A cargo box slides under a drone by its rim and is changed many times a day. Design the rail; the same part must serve left and right, 40 a year.

The origin is the centre of the box when home, x outward, y along the slide; the box comes out towards -y. The rim is 216 mm square. Box and lid lie on each other there, 3.8 mm thick together. The box wall reaches x = 96.2 just under the rim. The rail hangs under a flat cover from threaded M4 spacers at x = 113, y = ±72. It must stop the box at home. A spring plunger with M8 x 1 thread and a 4 mm pin enters the rim from outside at y = -92.

With 2.5 kg of cargo, each rail carries about 41 N at a 3 g landing. Dust and rain get in.

The rim must slide without grease in dust, so I choose acetal, which slides dry and hardly swells in rain. The rail is a bar of 24 x 236 x 14 mm, milled from plate with its groove up.

The inner face lies at x = 100, 3.8 mm clear of the box wall. The groove is 8.5 mm deep and takes 8 mm of rim, with 0.5 mm to spare. At 4.4 mm high it leaves 0.6 mm of play over the two rims. It is open at the front and ends at the back in a round stop, so no extra piece is needed.

Below the groove 4.8 mm remains. With 41 N spread along the rim, its stress is under 1 MPa.

The groove lies at half height and the holes run right through. Turned over, the same rail therefore fits the other side. The M4 holes lie outboard of the groove, and the plunger screws into a cross hole tapped M8 x 1.

The part in FreeCAD (millimetres):

```python
"""Cargo rail. The +x rail, about the middle of its inner face; turned over it is the other one. Its groove ends in the stop."""

import FreeCAD as App
import Part
from FreeCAD import Vector

M4_CLEAR = 4.5
RIM_HALF = 108
RAIL, RAIL_R, RAIL_X, RAIL_BOLT = (24, 236, 14), 3, 100, (113, 72)
GROOVE = 4.4
GROOVE_DEPTH = 8.5
LATCH_Y = -92
LATCH_THREAD = 8
BOTH = (1, -1)
RAIL_HOLES = [(RAIL_BOLT[0] - RAIL_X, s * RAIL_BOLT[1]) for s in BOTH]


def rail_groove():
    r = GROOVE / 2
    start = -RAIL[1] / 2 - 1  # runs out of the rail's -y end
    stop = RIM_HALF - 0.5
    a, b = Vector(0, stop, -r), Vector(0, stop, r)
    c, d = Vector(0, start, r), Vector(0, start, -r)
    return Part.Face(Part.Wire([
        Part.LineSegment(d, a).toShape(),
        Part.Arc(a, Vector(0, stop + r, 0), b).toShape(),
        Part.LineSegment(b, c).toShape(),
        Part.LineSegment(c, d).toShape(),
    ]))


width, length, height = RAIL
rail = Part.makeBox(width, length, height, Vector(0, -length / 2, -height / 2))
rail = rail.makeFillet(RAIL_R, [e for e in rail.Edges if e.BoundBox.XLength > width / 2])
rail = rail.cut(rail_groove().extrude(Vector(GROOVE_DEPTH, 0, 0)))
for x, y in RAIL_HOLES:
    rail = rail.cut(Part.makeCylinder(M4_CLEAR / 2, height + 2, Vector(x, y, -height / 2 - 1)))
rail = rail.cut(Part.makeCylinder(LATCH_THREAD / 2, width + 2, Vector(-1, LATCH_Y, 0), Vector(1, 0, 0)))  # M8 x 1

result = rail.removeSplitter()
Part.show(result)
```
